A cable must enter a pressure housing at 17.6 bar, and the housing's end cap has to screw on round it without twisting it. This fitting holds the cable. Datum: the end face of the housing tube, rearward positive.

- Inside, a plastic tray ends at −10 mm, with a 13 mm bore at least 5 mm deep and two holes for 2.2 mm screws on a 19 mm circle.
- The cap has a 28 mm hollow up to +1 mm, then an 8.2 mm bore to +13 mm with two 8 × 2 mm O-rings between +3 and +9.7 mm. It turns on this fitting.
- Cable: 4 mm, three 1.3 mm cores going forward; a 7 mm ferrule, 4 mm long, is crimped on its jacket. A rubber sleeve, 6 mm outside, covers it from +6 to +17 mm.
- Water must not creep along jacket or cores, and a pull must not reach the cores.
- Annual quantity: 800.

The cap's O-rings need a smooth round neck, so I turn the fitting from 6061-T6 and anodise it. The neck is 7.97 mm and runs to +12 mm, past both rings, with a bevelled end. The sea pushes on it with 1.76 × 50 = 88 N, which a 24 mm flange passes to the tray. A 12.9 mm pilot centres it there, and two screws stop it turning with the cap.

The cable is potted in epoxy in a 9 mm well, 13.5 mm long and open to the front. That length takes the end of the jacket and a stretch of bared cores, so the epoxy can block water along both. The bared stretch must first be tinned solid, or water creeps on between the strands, where the epoxy does not surely reach. A groove, 11 mm across and 2 mm wide, keys the epoxy against the sea; it lies under the flange, where the wall is thickest.

The neck's hole is 5.7 mm. The 7 mm ferrule cannot pass it, so a pull stops there. The hole also squeezes the sleeve's 1 mm wall by 15 %.

The part in CadQuery (millimetres):

```python
"""Penetrator."""

import cadquery as cq

BREAK = 0.3  # small edges
LEAD_IN = 0.5  # mouths of bores and ends of spigots
CLEARANCE = {2: 2.4, 2.5: 2.9, 3: 3.4, 4: 4.5}  # ISO 273 medium
ROD_D, ROD_PLAY = 8, 0.03  # the neck, f8 once anodised
ROD_BEVEL_LENGTH, ROD_BEVEL = 1.5, 0.5  # eases it through the seals
PILOT_PLAY = 0.1
TRAY_END_WALL = 5
TRAY_SCREW_CIRCLE = 19
PENETRATOR_D, PENETRATOR_FRONT, PENETRATOR_NECK = 13, -15, 12  # the sea pushes it on the tray with 88 N
FLANGE_D, FLANGE_Z, FLANGE_THICK = 24, PENETRATOR_FRONT + TRAY_END_WALL, 2
POT_D = 9
POT_END = -1.5
POT_KEY_D, POT_KEY_WIDTH = 11, 2  # a groove that holds the epoxy against the sea
SLEEVE_HOLE = 5.7


def half_section(corners):
    """Half of a turned section, from its corners as (diameter, z)."""
    return cq.Workplane("XZ").polyline([(d / 2, z) for d, z in corners]).close()


def band(inner, outer, start, end):
    """The section of a groove or ring."""
    return half_section([(inner, start), (outer, start), (outer, end), (inner, end)])


PENETRATOR_PILOT = [(PENETRATOR_D - PILOT_PLAY - 2 * LEAD_IN, PENETRATOR_FRONT), (PENETRATOR_D - PILOT_PLAY, PENETRATOR_FRONT + LEAD_IN), (PENETRATOR_D - PILOT_PLAY, FLANGE_Z)]
PENETRATOR_REAR = [(FLANGE_D, FLANGE_Z), (FLANGE_D, FLANGE_Z + FLANGE_THICK), (PENETRATOR_D, FLANGE_Z + FLANGE_THICK), (PENETRATOR_D, 0), (ROD_D - ROD_PLAY, 0),
                   (ROD_D - ROD_PLAY, PENETRATOR_NECK - ROD_BEVEL_LENGTH), (ROD_D - ROD_PLAY - 2 * ROD_BEVEL, PENETRATOR_NECK)]
POT_WELL = [(POT_D, PENETRATOR_FRONT), (POT_D, POT_END), (SLEEVE_HOLE, POT_END)]
POT_KEY = (POT_KEY_D, FLANGE_Z, FLANGE_Z + POT_KEY_WIDTH)

penetrator = half_section(
    [*PENETRATOR_PILOT, *PENETRATOR_REAR, (SLEEVE_HOLE + BREAK, PENETRATOR_NECK), (SLEEVE_HOLE, PENETRATOR_NECK - BREAK / 2), *POT_WELL[::-1]]
).revolve(360, (0, 0, 0), (0, 1, 0))
penetrator = penetrator.cut(band(SLEEVE_HOLE, *POT_KEY).revolve(360, (0, 0, 0), (0, 1, 0)))

screw_holes = (
    cq.Workplane("XY", origin=(0, 0, FLANGE_Z))
    .polarArray(TRAY_SCREW_CIRCLE / 2, 90, 360, 2)
    .circle(CLEARANCE[2] / 2)
    .extrude(FLANGE_THICK)
)

result = penetrator.cut(screw_holes)
```
